- Holds the inner end of a drone's twin-tube arm between the hub's two plates.
- Datum: midway between the tubes; z up, y across the arm.
- Two aluminium sleeves, 53 mm across, pass through at z = ±55 mm. Each has a flange 59 mm across at the hub end, which comes to lie against this part.
- The plates lie at z = ±88 mm. Each has two 6.6 mm holes at y = ±24 mm and takes two 6 mm dowels at y = ±14 mm, all at mid-length of this part.
- Load: up to 8.4 kN along the arm at each plate, in opposite directions.
- The plates must lift off for repair while the dowels stay behind.
- Outdoors, under a cover.
- 400 a year.

The block has to take opposed forces from two sleeves to two plates, so I make it one piece: two rings, a web and flat pads at ±88 mm. It is milled from 6061-T6, 20 mm long. The rings are bonded on the sleeves with 3.5 mm of wall, and the flanges back up the bond where a tube pulls outward.

Over the middle of each bore only 6.5 mm of metal is left. At y = ±24 mm the bore falls away, which leaves depth for M6 threads of 13 mm.

The dowel holes are 7.5 mm deep; much deeper, they would break into the bore. At 5.98 mm they grip an m6 pin, so it stays when the plate comes off. The block is milled without these holes, though the program shows them. At assembly each is drilled and reamed through plate and block together, so that both pins bear; then the plate's hole alone is opened to 6 mm H7. There an m6 pin is at most 0.012 mm tight, against 0.024 mm or more in the block, so the plate lets go first.

A 44 × 16 mm window lightens the web and leaves two 4.5 mm walls.

CAD program (OpenSCAD, mm):

```openscad
// Root block.

$fn = 192;

PITCH = 1;
LEAD_IN = 0.5;
TUBE_Z = 55;
HALF_HEIGHT = 88;
SLEEVE_D = 53;
RING_R = 30;
WEB_WIDTH = 25;
WEB_BLEND = 10;
PAD_CORNER = 3;
WEB_WINDOW = [44, 16];
PAD_SCREW_Y = 24;
PAD_THREAD = 13;
ROOT_BLOCK_LENGTH = 20;
DOWEL_DEPTH = 7.5;
DOWEL_Y = 14;
DOWEL_SEAT_D = 5.98;  // the root blocks grip the m6 dowels, and the plates lift off them
SIDES = [1, -1];
eps = 0.01;

// Blind hole down from z = 0.
module blind(diameter, depth) {
    translate([0, 0, -depth])
        cylinder(h = depth + eps, d = diameter);
}

// Blind tapped hole, drilled two pitches deeper than the thread.
module tapped(size, depth) {
    blind(size, depth);
    blind(size - PITCH, depth + 2 * PITCH);
}

// Through bore along z, centred, with chamfered mouths.
module bore(diameter, length) {
    r = diameter / 2;
    h = length / 2;
    rotate_extrude()
        polygon([
            [0, -h - eps],
            [r + LEAD_IN + eps, -h - eps],
            [r, -h + LEAD_IN],
            [r, h - LEAD_IN],
            [r + LEAD_IN + eps, h + eps],
            [0, h + eps]
        ]);
}

// Two rings joined by a web; each ring runs on to a flat face.
module twin_outline(ring) {
    offset(r = -WEB_BLEND) offset(delta = WEB_BLEND) {
        for (up = SIDES)
            hull() {
                translate([0, up * TUBE_Z]) circle(ring);
                for (side = SIDES)
                    translate([side * (ring - PAD_CORNER), up * (HALF_HEIGHT - PAD_CORNER)])
                        circle(PAD_CORNER);
            }
        square([WEB_WIDTH, 2 * TUBE_Z], center = true);
    }
}

module web_window() {
    hull()
        for (up = SIDES)
            translate([0, up * (WEB_WINDOW[0] - WEB_WINDOW[1]) / 2])
                circle(d = WEB_WINDOW[1]);
}

// Places the children on the upper pad and on the lower, at y and -y.
module pad_faces(y) {
    for (up = [0, 1], side = SIDES)
        mirror([0, 0, up])
            translate([0, side * y, HALF_HEIGHT])
                children();
}

module root_block(length) {
    difference() {
        rotate([90, 0, 90])
            linear_extrude(length, center = true)
                difference() {
                    twin_outline(RING_R);
                    web_window();
                }
        for (up = SIDES)
            translate([0, 0, up * TUBE_Z])
                rotate([0, 90, 0])
                    bore(SLEEVE_D, length);
        pad_faces(PAD_SCREW_Y) tapped(6, PAD_THREAD);
        pad_faces(DOWEL_Y) blind(DOWEL_SEAT_D, DOWEL_DEPTH);
    }
}

root_block(ROOT_BLOCK_LENGTH);
```
